A crane boom swings on a hardened pin, 49.94 mm in diameter, held by the two upright cheeks of its turret. The cheeks are 12 mm plate with 210 mm between their inner faces. That is thin for this pin, so each needs a reinforcement at its hole; the cheek's hole will be cut to suit yours.

Inside, shim rings of 62 mm outside diameter run between cheek and boom, and nothing may stand into that gap. Outside, the pin's head and the shims under its retaining ring seat 125 mm from the middle plane. On one side a stop block for the pin's head, reaching from 25.8 to 35.8 mm from the pin's axis and 25 mm wide, is welded to your face.

The lift cylinder can load the pin with 80 kN, shared by both sides. 200 a year.

Each side carries 40 kN. In the 12 mm cheek alone, the pin would press with 40,000 / (50 x 12) = 67 MPa. A welded-in sleeve spreads that over more length.

The sleeve is 20 mm long: flush with the cheek inside, so the shims run on a flat face, and 8 mm proud outside, where it meets the pin's head at 125 mm. With 1 mm chamfers at both ends of the finished bore, 18 mm bears, and the pressure falls to 44 MPa.

The outside diameter is 80 mm. The corners of the stop block reach 38 mm from the axis, so it sits on the sleeve's face, inside the outer chamfer. The wall, 15 mm when finished, also keeps the weld away from the bore.

The weld's shrinkage still reaches it. That can draw a finished bore in, or out of line with the other side's, by a tenth of a millimetre or more, and the pin has only 0.06 mm of play. So the sleeve is turned with a 48 mm bore, which leaves 1 mm all round to machine, and its chamfers open to 52 mm. Both sleeves are bored in line to 50 mm after they and the stop block are welded; 1 mm of each chamfer is then left.

It is turned from S355 bar, which welds to the cheek without preheating at this size.

CAD program (FreeCAD, mm):

```python
"""Pivot boss. z runs outward along the pin's axis; z = 0 is the face flush with the cheek inside, 105 mm from the middle plane."""

import FreeCAD as App
import Part
from FreeCAD import Vector

CHEEK_T = 12
BOSS_PROUD = 8


def turned(*corners):
    """A body of revolution about z from corners (radius, z)."""
    points = [Vector(r, 0, z) for r, z in corners]
    face = Part.Face(Part.makePolygon(points + points[:1]))
    return face.revolve(Vector(0, 0, 0), Vector(0, 0, 1), 360)


outside = 80
bore = 50
length = CHEEK_T + BOSS_PROUD
c = 1
stock = 1  # left all round in the bore; both sleeves are bored in line after welding
mouth = c + stock  # this chamfer leaves c on the finished bore

ro, ri = outside / 2, bore / 2 - stock

result = turned((ri + mouth, 0), (ro - c, 0), (ro, c), (ro, length - c), (ro - c, length), (ri + mouth, length), (ri, length - mouth), (ri, mouth))
Part.show(result)
```
